This cover holds a foam pad, 91.4 x 81.4 x 10 mm with rounded corners, over the inlet holes of a washer's pump housing. Those holes fill a field 80 mm wide and 68 mm high. Measured from the field's centre, guide rails stand 55.5 mm to each side and 50 mm below; their lips reach 5 mm inward and leave 1.8 mm above the housing's face. The cover slides down into them, and lifts out by hand for rinsing. About 5 L/min of dirty detergent must pass, even when the liquid has sunk to 3 mm below the centre. 20,000 are made a year.

The pad needs a tray and the rails need a flange, and one draw in 1 mm DC01 gives both. The tray is 90 x 80 mm inside, so the foam is a push fit and comes out with the cover. At 9 mm overall depth it leaves 8.8 mm for the 10 mm pad. The squeezed foam presses the flange up against the rails' lips and stops it rattling.

The flange is 9 mm wide and measures 110 x 100 mm outside. That gives 0.5 mm of play on each side, while the lower edge rests on the bottom rail. The tray's walls stay at least 4 mm clear of the side lips.

Forty-two 8 mm holes at 12 mm pitch match the inlet field. At the lowest liquid level two full rows are still covered, about 700 mm², so 5 L/min enters at only 0.12 m/s. The holes are pierced after drawing, and the cover is tumbled and powder coated.

The part in CadQuery (millimetres):

```python
"""Filter cover, drawn mouth up: the open side, on top here, goes against the housing.

The origin is at the centre of the holes, on the tray's outer face.
"""

import cadquery as cq

SHEET = 1
BEND = 2  # inside radius
FILTER_CORE = (76, 66)
FILTER_R = 8
FILTER_H = 9
FILTER_FLANGE = 9
SIEVE_HOLE = 8
SIEVE = (12, 12, 7, 6)


def plate(r, z, height):
    """The core rectangle grown by r, with round corners, standing on z."""
    return (
        cq.Workplane("XY", origin=(0, 0, z))
        .rect(FILTER_CORE[0] + 2 * r, FILTER_CORE[1] + 2 * r)
        .extrude(height)
        .edges("|Z")
        .fillet(r)
    )


def rim(z):
    """Selects the edges of the pan's wall at height z, inside the flange's outline."""
    x = FILTER_CORE[0] / 2 + FILTER_R + 1
    y = FILTER_CORE[1] / 2 + FILTER_R + 1
    return cq.selectors.BoxSelector((-x, -y, z - 0.1), (x, y, z + 0.1), boundingbox=True)


pan = plate(FILTER_R, 0, FILTER_H).faces("<Z").edges().fillet(BEND + SHEET)
flange = plate(FILTER_R + FILTER_FLANGE, FILTER_H - SHEET, SHEET)
cavity = plate(FILTER_R - SHEET, SHEET, FILTER_H).faces("<Z").edges().fillet(BEND)

cover = (
    pan.union(flange)
    .edges(rim(FILTER_H - SHEET))
    .fillet(BEND)
    .cut(cavity)
    .edges(rim(FILTER_H))
    .fillet(BEND + SHEET)
)

sieve = cq.Workplane("XY").rarray(*SIEVE).circle(SIEVE_HOLE / 2).extrude(SHEET)

result = cover.cut(sieve)
```
